A robot's steering rack must meet a hard stop before its ball joints or teeth run out of travel. The rack is a round bar of 15.88 mm with an M10 thread in each end, where a ball joint with a 14 mm hexagon screws in. With the steering centred, each end face stands 25 mm outside the flange of the rack's bush, which is 24 mm across with a 16 mm bore. Steering uses 23.6 mm each way. At peak the servo drives the rack with 1.9 kN. One stop sits at each end, 400 a year in all, inside a rubber boot that may hold some damp.

A plain ring between rack and ball joint is enough: the joint's hexagon clamps it, and it needs no fixing of its own. It is turned and parted off from 303 stainless bar, which needs no coating in a damp boot.

The outside is 24 mm, to cover the bush's whole flange. The 10.5 mm bore drops over the M10 stud. Its inner face lies on the end of the rack, so it strikes after 25 mm, 1.4 mm beyond normal lock.

When it strikes, the flange pushes about 3 mm outside the edge of the hexagon. At 3 mm thick, 1,900 × 3 over a 44 mm long section gives about 85 MPa. Half the thickness would give four times that and bend the ring.

CAD program (OpenSCAD, mm):

```openscad
// Rack collar.

$fn = 96;

COLLAR_T = 3;
ROD_D = 10;

module tube(bore, outside, z0, z1) {
    translate([0, 0, z0])
        linear_extrude(height = z1 - z0)
            difference() {
                circle(d = outside);
                circle(d = bore);
            }
}

tube(ROD_D + 0.5, 24, 0, COLLAR_T);
```
